- Seals a servo motor's cast power box against the flat seat of the housing, in coolant spray, to IP67.
- Datum: the box's receptacle axis, in the plane of the seat.
- The box's foot spans x -29.5 to 28.5 and y -5.3 to 21.7 mm.
- Four bare metal pads, 6.3 mm across at the foot and 6.1 mm at their faces, carry the screws at x -23.5 and 25, y 0.8 and 18.3. They hold the foot 1.2 mm off the seat and must touch metal, since they earth the box. The screws' threads in the housing are blind.
- Leads pass through an opening in the foot of 31 x 20.5 mm, centred at (0, 8.2), with 3 mm corners.
- It must stay in place while the box is offered up sideways.
- 20,000 a year.

The pads set the gap, so the gasket only has to be thicker than 1.2 mm by the right amount. A sheet of 1.5 mm nitrile rubber, which stands oil and coolant, is squeezed by 20 % however hard the screws are tightened.

The outline follows the foot but is notched at all four corners, 0.15 mm clear of the pads at the foot and 0.26 mm at their faces. The pads stay bare for the earth, and they keep the gasket from sliding during assembly. The screws also end up outside the sealed area, so no screw hole needs a seal of its own.

The window matches the box's opening. The narrowest band of rubber round it is 3.25 mm, above and below; at the sides it is wider. Outer corners have a 1 mm radius. The shape is flat and has no small holes, so a steel-rule die cuts it in one stroke.

The model, in CadQuery:

```python
"""Box gasket."""

import cadquery as cq

GASKET_PLAY = 0.6
BOX_GASKET_T = 1.5
BOX_PAD_D = 6  # at the tips as cast, before facing; the four faced pads, kept free of paint, stand on the housing's bare seat: they set the gasket's squeeze and earth the box
BOX_FOOT_X, BOX_FOOT_Y = (-29.5, 28.5), (-5.3, 21.7)
BOX_SCREW_X, BOX_SCREW_Y = (-23.5, 25), (0.8, 18.3)  # a screw at each x with each y, four in all
BOX_ROOM, BOX_ROOM_Y = (31, 20.5, 11), 8.2


def box_gasket_corners():
    """The foot's outline, notched round the four pads, which keep the gasket in place."""
    (x0, x1), (y0, y1), room = BOX_FOOT_X, BOX_FOOT_Y, (BOX_PAD_D + GASKET_PLAY) / 2
    xa, xb, ya, yb = BOX_SCREW_X[0] + room, BOX_SCREW_X[1] - room, BOX_SCREW_Y[0] + room, BOX_SCREW_Y[1] - room
    return [(xa, y0), (xb, y0), (xb, ya), (x1, ya), (x1, yb), (xb, yb), (xb, y1), (xa, y1), (xa, yb), (x0, yb), (x0, ya), (xa, ya)]


box_window = (
    cq.Workplane("XY")
    .center(0, BOX_ROOM_Y)
    .rect(BOX_ROOM[0], BOX_ROOM[1])
    .extrude(BOX_GASKET_T)
    .edges("|Z")
    .fillet(3)
)

gasket = (
    cq.Workplane("XY")
    .polyline(box_gasket_corners())
    .close()
    .extrude(BOX_GASKET_T)
    .edges("|Z")
    .fillet(1)
    .cut(box_window)
)

result = gasket
```
